This part drives the last stage of a right-angle gearbox: it receives 34 Nm from a keyed wheel and turns a 39-tooth ring gear 7.8 times slower, both ways, in oil, 4,000 a year. Its axis passes 26 mm from the ring's axis, and stations count from that crossing. The ring's teeth lie between 44 and 63 mm radius, with tips 7.95 to 10.55 mm from the plane of this axis, and push with about 5 kN; the ring's own shaft is 55 mm thick, 61 mm at a collar. Two tapered bearings of 25 mm bore have their outer faces at 67.25 and 119.75 mm, with a 0.5 mm shim before the first; the wheel, 22 mm bore with a 6 x 6 x 20 mm key, fills the next 23 mm, then comes an M20 x 1 locknut 9.6 mm thick. It must enter broadside through a 128 mm bore.

A 7.8 ratio against 39 teeth gives five. I use the offset to make them stout: a pitch radius of 10.15 mm at 46 mm, a 52° spiral and a 7.4° cone. The root radius there is 7.9 mm, too little for a bore, so teeth and shaft are one piece.

The toothed head runs from 31 to 60 mm. Its inner end stays about 35 mm from the ring's axis, clear of the 61 mm collar. A 32 mm shoulder backs the shim, with an 18.2 mm neck and a 1 mm blend between it and the teeth.

Behind it the steps only get smaller, 25, 22 and M20, so everything slides on from the tail. The length is 122.75 mm, which passes the 128 mm bore. The teeth are milled in 20MnCr5 and carburised, and the seats are ground.

The model, in build123d:

```python
"""Hypoid pinion. Left hand; z = 0 is where it crosses the output axis."""

from math import acos, cos, degrees, pi, radians, sin, tan
from build123d import *

K6 = 0.01
SHIM_T = 0.5
CENTRE_D = 5
LEAD_ANGLE, BORE_LEAD, SHAFT_LEAD = 30, 1.2, 3.2  # lead-ins for seals and bearings, DIN 3760
TAPER_BEARING = (25, 52, 19.25)
WHEEL_L = 23
WHEEL_BORE = 22
WHEEL_KEY = (6, 6, 20)
WHEEL_KEY_DEEP = 3.5
HYPOID_TEETH = 5
MEAN_X, ROOT_R, FOOT_R, PITCH_R, TIP_R = 46, 7.9, 8.7, 10.15, 13.2
BASE_R = {-1: 8.7, 1: 7.2}  # the offset asks for unequal pressure angles on the two flanks
CONE_ANGLE = 7.4
SPIRAL = 52
TOOTH_ANGLE = 45
HEAD_X = (31, 60)
NECK_BLEND = 1
CUP_X = (86.5, 100.5)  # the cups are pressed in from both ends, against a solid shoulder
CONE_X = (CUP_X[0] - TAPER_BEARING[2], CUP_X[1] + TAPER_BEARING[2])
NUT_X = CONE_X[1] + WHEEL_L
NUT_THREAD = 20
DEPTH_SHIM_X, WHEEL_KEY_X = CONE_X[0] - SHIM_T, CONE_X[1] + WHEEL_L / 2 - 0.5
HYPOID_STEPS = [(18.2, HEAD_X[1], 63), (32, 63, DEPTH_SHIM_X), (TAPER_BEARING[0] + K6, DEPTH_SHIM_X, CONE_X[1] - 1),
                (WHEEL_BORE + K6, CONE_X[1] - 1, NUT_X - 0.5), (NUT_THREAD, NUT_X - 0.5, NUT_X + 11)]
HYPOID_GROOVES = [(24.5, DEPTH_SHIM_X, DEPTH_SHIM_X + 2), (18.4, NUT_X - 0.5, NUT_X + 1.5)]


def contour(steps, edge=0.5, bore=False, leads=()):
    """(r, z) along steps of (diameter, from, to), with a chamfer on each edge that stands out, and lead-ins at the ends 0 or -1."""
    way, points = -1 if bore else 1, []
    for i, (d, z0, z1) in enumerate(steps):
        a, b = (min(edge, max(way * (d - steps[k][0]) / 2, 0)) if 0 <= k < len(steps) else edge for k in (i - 1, i + 1))
        points += [(d / 2 - way * a, z0), (d / 2, z0 + a), (d / 2, z1 - b), (d / 2 - way * b, z1)]
    for end in leads:
        inward, lead = -1 if end else 1, BORE_LEAD if bore else SHAFT_LEAD
        r, z = steps[end][0] / 2, points[end][1]
        points[end], points[end + inward] = (r - way * lead * tan(radians(LEAD_ANGLE)), z), (r, z + inward * lead)
    return list(dict.fromkeys(points))


def turned(points):
    """The solid between a contour and the Z axis."""
    with BuildPart() as body:
        with BuildSketch(Plane.XZ):
            Polygon((0, points[0][1]), *points, (0, points[-1][1]), align=None)
        revolve(axis=Axis.Z)
    return body.part


def ring(bore, outside, width, z=0, edge=0):
    with BuildPart() as body:
        with BuildSketch(Plane.XY.offset(z)):
            Circle(outside / 2)
            Circle(bore / 2, mode=Mode.SUBTRACT)
        extrude(amount=width)
        if edge:
            chamfer(body.edges().filter_by(GeomType.CIRCLE), edge)
    return body.part


def stepped_shaft(steps, grooves, leads=()):
    with BuildPart() as shaft:
        add(turned(contour(steps, leads=leads)))
        for d, z0, z1 in grooves:
            add(ring(d, d + 4, z1 - z0, z0), mode=Mode.SUBTRACT)
    return shaft.part


def centre_hole(d):
    return Solid.make_cone(d / 2, 0, d / 2 / tan(radians(30)), Plane.YX)


def make_key(width, height, length):
    """DIN 6885 A, along Z, its floor on x = 0."""
    with BuildPart() as key:
        with BuildSketch(Plane.YZ):
            SlotOverall(length, width, rotation=90)
        extrude(amount=height)
    return key.part


def involute(base, r):
    angle = acos(min(base / r, 1))
    return tan(angle) - angle


def gear_section(teeth, root, foot, tip, flank):
    """Flanks from foot to tip, and round roots. One tooth points along +X, its sides at the angles flank(side, r)."""
    def at(r, angle):
        return r * cos(angle), r * sin(angle)

    radii, pitch = [foot + (tip - foot) * (k / 6) ** 1.5 for k in range(7)], 2 * pi / teeth
    with BuildSketch() as section:
        with BuildLine():
            for middle in (k * pitch for k in range(teeth)):
                rise, fall = ([at(r, middle + flank(s, r)) for r in radii] for s in (-1, 1))
                Spline(*rise)
                ThreePointArc(rise[-1], at(tip, middle), fall[-1])
                Spline(*fall)
                ThreePointArc(fall[0], at(root, middle + pitch / 2), at(foot, middle + pitch + flank(-1, foot)))
        make_face()
    return section.face()


def growth(x):
    return 1 + (x - MEAN_X) * tan(radians(CONE_ANGLE)) / PITCH_R


def twist(x):
    return (MEAN_X - x) * tan(radians(SPIRAL)) / PITCH_R


def hypoid_flank(side, r):
    return side * (radians(TOOTH_ANGLE / 2) + involute(BASE_R[side], PITCH_R) - involute(BASE_R[side], r))


neck, heel, collar = HYPOID_STEPS[0]
section = gear_section(HYPOID_TEETH, ROOT_R, FOOT_R, TIP_R, hypoid_flank)
stations = [HEAD_X[0] + (HEAD_X[1] - HEAD_X[0]) * k / 24 for k in range(25)]
sections = [Pos(0, 0, x) * Rot(0, 0, degrees(twist(x))) * section.scale(growth(x)) for x in stations]
with BuildPart() as pinion:
    loft(sections)
    add(stepped_shaft([(neck, heel - 1, collar), *HYPOID_STEPS[1:]], HYPOID_GROOVES))
    fillet(pinion.edges().filter_by_position(Axis.Z, collar - 0.1, collar + 0.1).sort_by(SortBy.LENGTH).filter_by(GeomType.CIRCLE)[0], NECK_BLEND)
    with Locations((WHEEL_BORE / 2 - WHEEL_KEY_DEEP, 0, WHEEL_KEY_X)):
        add(make_key(*WHEEL_KEY), mode=Mode.SUBTRACT)
    with Locations(Pos(0, 0, HYPOID_STEPS[-1][2]), Pos(0, 0, HEAD_X[0]) * Rot(180, 0, 0)):
        add(centre_hole(CENTRE_D), mode=Mode.SUBTRACT)

result = pinion.part
```
